This piece catches 15 mm, 2.2 g balls that roll forward off the front edge of a toy's deck, at its right end, and sends them left into a passage. Datum: the underside's front corner at the low, left end.

The deck's front edge lies 18.5 mm behind the datum. Its underside there is 16.5 mm up and needs support along the trough. The passage starts at the datum's left; its entry is 0.4 mm up at the front and falls to the rear. The seats slope 6° down to the left: a 2 mm thick front wall, from 4 mm right of the datum onward, and a ledge from 23 to 28 mm right. The base's side wall stands at 28 mm. Balls must not escape to the front or right. Indoor use, 100 a year.

The trough has to turn a ball by 90° and hold up the deck's edge, so one piece does both. It is printed in PLA with its floor down and 0.15 mm layers, which keeps the rolling face even.

The piece ends 26.5 mm right of the datum, which leaves 1.5 mm to the side wall. Floor and walls are 1.5 mm thick. The way between front lip and rear wall is 17 mm, 2 mm more than a ball. The rear wall rises to 16.5 mm and meets the deck's underside.

The front lip stands 7 mm above the floor, close to the ball's centre height, and leaves the balls in view. The right end wall stands 9.5 mm above it. At the low end the floor's top is 1.5 mm above the datum, so a ball steps down by at least 1.1 mm into the passage and meets no edge.

CAD program (build123d, mm):

```python
"""Right trough. Origin under the front corner of its low end."""

from math import cos, radians, tan
from build123d import *

glue = 0.1  # gap between the low end and the passage
base_w = 97
fall = 6  # degrees, slope of the deck and of this trough
deck_front = -30
deck_z = 48.8
deck_t = 1.6
tray_t = 1.5
lip_h = 8.5
passage_x = 40
passage_w = 20
right_trough_z, right_trough_end, end_wall_h = 30.7, 76.5, 11
grade = tan(radians(fall))
passage_right = passage_x + passage_w / 2


def front(y):
    """A sketch plane seen from the front: x across, z up, extruding forward."""
    return Plane.XZ.offset(-y)


def deck_top(y):
    return deck_z + (y - deck_front) * grade


def deck_under(y):
    return deck_top(y) - deck_t / cos(radians(fall))


def laid_flat(part, lean):
    """A piece that leans in the product, in its own frame, where its underside is level."""
    with BuildPart() as laid:
        add(part, rotation=tuple(-angle for angle in lean))
    return laid.part


to_left = (0, -fall, 0)

length, width = right_trough_end - passage_right, base_w / 2 + deck_front + tray_t
floor = tray_t / cos(radians(fall))
with BuildPart() as trough:
    with BuildSketch(front(width)):
        Polygon((glue, glue * grade), (glue, deck_under(deck_front) - right_trough_z), (length, deck_under(deck_front) - right_trough_z), (length, length * grade), align=None)
    extrude(amount=tray_t)
    # Floor, front lip and end wall
    for low, start, end, high in ((glue, 0, width, floor), (glue, 0, tray_t, lip_h), (length - tray_t, tray_t, width, end_wall_h)):
        with BuildSketch(front(end)):
            Polygon((low, low * grade), (low, low * grade + high), (length, length * grade + high), (length, length * grade), align=None)
        extrude(amount=end - start)

result = laid_flat(trough.part, to_left)
```
